Cables and two air hoses rise through the hollow base joint of a robot arm and twist by ±170° as it turns. This part keeps them off the reducer's input shaft, which spins round them at up to 4,000 rpm. Take the reducer's output face as zero, up positive. The shaft has a 36 mm bore and 44 mm outside, and stands 1 mm above zero; below, the pulley on it ends at −72.5 mm with the same bore. The heads of the pulley's six M4 screws stand out below it, down to −76.5 mm. The turning link above lies on the output face and has a 55 mm bore up to +3.5 mm, then a 48 mm bore up to its top at +8 mm. Grease must not climb out past the output face, where a 1.5 mm O-ring of 51 mm bore can lie. 400 a year.

The tube has to turn with the upper link, so I fix it there and let it hang free in the shaft. Acetal is slippery and doesn't chafe the cables, and it turns cleanly from rod.

A 34 mm outside leaves 1 mm all round in the shaft, and a 30 mm bore leaves a 2 mm wall. The tube reaches −78 mm, 5.5 mm past the pulley and 1.5 mm past the screw heads that spin with it.

The head is 48.06 mm, a light press in the 48 mm bore. Below it a 54 mm collar stops at the step. The collar's underside is 1.2 mm above the output face, so the O-ring there is squeezed by 0.3 mm, stops grease on its way outward under the link and keeps the collar on its step. It clears the spinning shaft by only 0.2 mm, which needs checking at assembly. That gap lies inside the O-ring, so grease that climbs round the shaft can still pass over its end and run down its bore. The tube can't stop that: the reducer must be ordered with a shaft seal at its output end.

At the top the bore flares to 40 mm, so the harness bends out over no sharp edge. The flare is 6 mm deep and ends within the collar, where the wall is thick.

The model, in OpenSCAD:

```openscad
// J1 cable tube.

$fn = 96;

GROOVE_DEPTH = 1.2;
LEAD_IN = 0.5;
PRESS = 0.06;

od = 34;
bore = 30;
head = 48;
head_length = 4.5;
length = 86;

TUBE_COLLAR = 6;
TUBE_SEAT = 3.5;
TUBE_FLARE_DEPTH = 6;  // the flare ends within head and collar, so that the tube keeps its whole wall below them
TUBE_COLLAR_T = TUBE_SEAT - GROOVE_DEPTH;  // an O-ring on the reducer's output keeps the collar on its shoulder

module tube_profile() {
    top = TUBE_SEAT + head_length;
    head_r = (head + PRESS) / 2;
    collar = (head + TUBE_COLLAR) / 2;
    flare = round(bore / 6);
    end = top - length;
    under = TUBE_SEAT - TUBE_COLLAR_T;

    polygon([
        // outside
        [od / 2, end],
        [od / 2, under],
        [collar, under],
        [collar, TUBE_SEAT],
        [head_r, TUBE_SEAT],
        [head_r, top - LEAD_IN],
        [head_r - LEAD_IN, top],
        // bore
        [bore / 2 + flare, top],
        [bore / 2, top - TUBE_FLARE_DEPTH],
        [bore / 2, end + 2],
        [bore / 2 + 0.7, end]
    ]);
}

rotate_extrude() tube_profile();
```
